This part carries the wound core of an outer-rotor motor and fixes it to a robot joint's wall. Measured from the wall's face, the core starts 9.8 mm back and is 15.05 ± 0.3 mm long, with a 38 mm bore and a tab 2.9 mm wide that reaches in to 18.2 mm from the axis. The wall brings six M2.5 screws, evenly spaced on a 36 mm circle, and two opposite 2.5 mm pins midway between screws, all up to 5 mm deep. Seen from the wall, one pin stands 12° anticlockwise of the core's tab. A 32 x 7 mm bearing sits in the wall end, and its 20 mm shaft runs right through. A ring board of 41 mm bore surrounds the part between the core and the wall, and a rotating spigot comes no nearer than 29.8 mm from the wall. The part passes 2.0 N m and 21 W of heat to the wall, between -20 and 120 °C. We need 2,000 a year.

Heat and a bearing fit decide this part. Through the 40/32 mm section in front of the core, 21 W over 9.8 mm drops about 3 K in 6061-T6. Turned from tube, it needs only its holes and keyway milled.

The core seat is 37.92 mm, which leaves 0.04 mm a side for adhesive, and it is 16 mm long, so the longest stack ends ahead of the lead-in. The 40 mm front gives a 1 mm shoulder and clears the board by 0.5 mm a side. A 3 mm keyway clocks the core; its round end runs 1.5 mm into the shoulder, so the tab seats in the parallel part.

The bearing mouth is 32 H7 and 7.5 mm deep, stepping to a 30 mm bore that clears the shaft by 5 mm. The pins sit midway between threads. At 2.0 N m each takes 2.0/0.018/2 = 56 N, which is little. The thin place is the 0.75 mm between a thread and the bearing seat.

The part in CadQuery (millimetres):

```python
"""Hub. z = 0 is the shoulder where the core starts; the wall's face is at z = 9.8."""

import cadquery as cq

CORE_BORE = 38
HUB_D, HUB_FRONT = 40, 9.8
SEAT_L = 16  # takes the longest stack ahead of its lead-in
MOUTH_D, MOUTH_L = 32, 7.5  # H7, sized for a 6804 bearing (20 x 32 x 7)
HUB_BORE = 30
SEAT_D = CORE_BORE - 0.08  # bond line under the core
EDGE, LEAD_IN = 0.3, 0.5
BORE_LEAD_IN = 2  # at the back
KEYWAY_W, KEYWAY_X = 3, 18
HUB_PCD, HUB_SCREWS, DOWELS = 36, 6, 2
DOWEL_ANGLE = 12
HUB_SCREW_ANGLE = DOWEL_ANGLE + 180 / HUB_SCREWS
HUB_THREAD, HUB_PITCH = 2.5, 0.45  # ISO metric M2.5
HUB_THREAD_L, HUB_DRILL_L = 5, 6.2
DOWEL_D = 2.5  # H7, for ISO 2338 pins
DOWEL_L, DOWEL_DRILL_D = 5, 2.4
HUB_SINK_D = 2.7


def turned(profile):
    """The half section of a turned piece, from (diameter, z) corners."""
    return cq.Workplane("XZ").polyline([(d / 2, z) for d, z in profile]).close()


def hub_profile():
    step = HUB_FRONT - MOUTH_L
    return [(MOUTH_D + 2 * EDGE, HUB_FRONT), (HUB_D - 2 * EDGE, HUB_FRONT), (HUB_D, HUB_FRONT - EDGE), (HUB_D, 0),
            (SEAT_D, 0), (SEAT_D, LEAD_IN - SEAT_L), (SEAT_D - 2 * LEAD_IN, -SEAT_L),
            (HUB_BORE + 2 * BORE_LEAD_IN, -SEAT_L), (HUB_BORE, BORE_LEAD_IN - SEAT_L),
            (HUB_BORE, step - EDGE), (HUB_BORE + 2 * EDGE, step), (MOUTH_D, step), (MOUTH_D, HUB_FRONT - EDGE)]


keyway = (
    cq.Workplane("YZ", origin=(KEYWAY_X, 0, -SEAT_L / 2))
    .slot2D(SEAT_L + KEYWAY_W, KEYWAY_W, 90)
    .extrude(HUB_D / 2)
)

hub = turned(hub_profile()).revolve(360, (0, 0, 0), (0, 1, 0)).cut(keyway)
hub = (
    hub.faces(">Z").workplane(origin=(0, 0, HUB_FRONT))
    .polarArray(HUB_PCD / 2, HUB_SCREW_ANGLE, 360, HUB_SCREWS)
    .cskHole(HUB_THREAD, HUB_SINK_D, 90, HUB_THREAD_L)
    .polarArray(HUB_PCD / 2, HUB_SCREW_ANGLE, 360, HUB_SCREWS)
    .hole(HUB_THREAD - HUB_PITCH, HUB_DRILL_L)
    .polarArray(HUB_PCD / 2, DOWEL_ANGLE, 360, DOWELS)
    .cskHole(DOWEL_D, HUB_SINK_D, 90, DOWEL_L)
    .polarArray(HUB_PCD / 2, DOWEL_ANGLE, 360, DOWELS)
    .hole(DOWEL_DRILL_D, HUB_DRILL_L)
)

result = hub
```
